This gear turns one link of a toy robot arm. It runs on a 6 mm plastic pivot in a recess 32 mm across and 5.2 mm deep, and meshes with a 9-tooth pinion of module 0.8, shifted by +0.4, on a centre 18.32 mm from the pivot; the pinion's teeth fill the recess's depth. The link lies 0.3 mm outside the recess's mouth and has four sockets, 3.75 mm across and 3 mm deep, at a radius of 7.5 mm and 90 degrees apart. The motor gives 0.75 N m here and a child's hand up to 1.25 N m, in grease and indoors, and 200,000 are needed a year.

Centre distance and pinion leave one tooth count: 2 x (18.32 / 0.8 - 0.4) - 9 = 36, a ratio of 4. Acetal suits it, as it runs on a plastic pivot and can be moulded with finished teeth.

The gear fills the recess to 0.1 mm from its floor and stands out to the link, so 5.1 mm of tooth engages. At 1.25 N m the load is 1.25 / 0.0144 = 87 N, and the root stress 87 / (5.1 x 0.8 x 0.38) = 56 MPa. Acetal stands about 65, so there is little width to spare. Roots are fully rounded.

Four keys, 3.6 mm across and 2.8 mm long, fit the link's sockets and carry 42 N each, 4 MPa in shear. Between rim and hub the body is sunk to a 2 mm web, which avoids a thick mass that would shrink unevenly and pull the teeth out of round. The bore has 0.2 mm of play.

The part in FreeCAD (millimetres):

```python
"""Joint gear."""

import FreeCAD as App
import Part
from FreeCAD import Vector
from math import acos, cos, degrees, pi, radians, sin, tan

DRAFT, RIB_DRAFT = 1, 0.6  # two angles
PLAY = 0.2  # at link pivots
LEAD_IN = 0.3
COARSE = 0.8
JOINT_Z = 36
JOINT_FORM = (0, 1.1, 1.25)
BACKLASH = 0.08  # in modules, on each gear
DECK_TOP = 5.2
PEG_D = 3.6
PEG_R = 7.5
PEG_L = 2.8
PIVOT_D = 6
DOWN = Vector(0, 0, -1)


def polar(r, angle, z=0):
    return Vector(r * cos(radians(angle)), r * sin(radians(angle)), z)


GAP = 0.3  # between a link and its gearbox


def pocket(d_outer, d_inner, z0, z1):
    """A ring from z0 down to z1; it narrows on the way by the draft angle."""
    depth = z0 - z1
    off = depth * tan(radians(DRAFT))
    outer = Part.makeCone(d_outer / 2, d_outer / 2 - off, depth, Vector(0, 0, z0), DOWN)
    inner = Part.makeCone(d_inner / 2, d_inner / 2 + off, depth, Vector(0, 0, z0), DOWN)
    return outer.cut(inner)


def core_pin(d, z0, z1, lead):
    """The pin of a cored hole from z0 down to z1, with a lead-in at z0."""
    off = (z0 - z1) / 2 * tan(radians(RIB_DRAFT))
    mouth = Part.makeCone(d / 2 + off + lead, d / 2 + off, lead, Vector(0, 0, z0), DOWN)
    shank = Part.makeCone(d / 2 + off, d / 2 - off, z0 - lead - z1, Vector(0, 0, z0 - lead), DOWN)
    return mouth.fuse(shank)


def stud(d, length, base):
    """A peg from its base down, with a lead-in at the tip."""
    shank = Part.makeCylinder(d / 2, length - LEAD_IN, base, DOWN)
    tip = Part.makeCone(d / 2, d / 2 - LEAD_IN, LEAD_IN, base + DOWN * (length - LEAD_IN), DOWN)
    return shank.fuse(tip)


def gear(module, teeth, shift, addendum, dedendum, z=0):
    """Involute teeth of 20 degrees with fully rounded roots, the first one on the x axis."""
    pressure, pitch = radians(20), module * teeth / 2
    base, tip, root = pitch * cos(pressure), pitch + module * (addendum + shift), pitch - module * (dedendum - shift)
    start = max(base, root + module / 2)

    def half(r):
        roll = acos(base / r)
        return degrees((pi / 2 + 2 * shift * tan(pressure) - BACKLASH) / teeth + tan(pressure) - pressure - tan(roll) + roll)

    step, flank, edges = 360 / teeth, (start, (start + tip) / 2, tip), []
    for a in (k * step for k in range(teeth)):
        up = [polar(r, a - half(r), z) for r in flank]
        down = [polar(r, a + half(r), z) for r in reversed(flank)]
        gap = down[2], polar(root, a + step / 2, z), polar(start, a + step - half(start), z)
        edges += [
            Part.Arc(*up).toShape(),
            Part.LineSegment(up[2], down[0]).toShape(),
            Part.Arc(*down).toShape(),
            Part.Arc(*gap).toShape(),
        ]
    return Part.Face(Part.Wire(edges))


PEGS = [polar(PEG_R, a, -GAP) for a in (45, 135, 225, 315)]


def make_joint_gear():
    face = DECK_TOP - 0.1
    joint = gear(COARSE, JOINT_Z, *JOINT_FORM, z=-GAP).extrude(Vector(0, 0, face + GAP))
    joint = joint.cut(pocket(22, 9.8, face, 1.7))
    joint = joint.multiFuse([stud(PEG_D, PEG_L, p) for p in PEGS]).removeSplitter()
    return joint.cut(core_pin(PIVOT_D + PLAY, face, -GAP, LEAD_IN))


result = make_joint_gear()
Part.show(result)
```
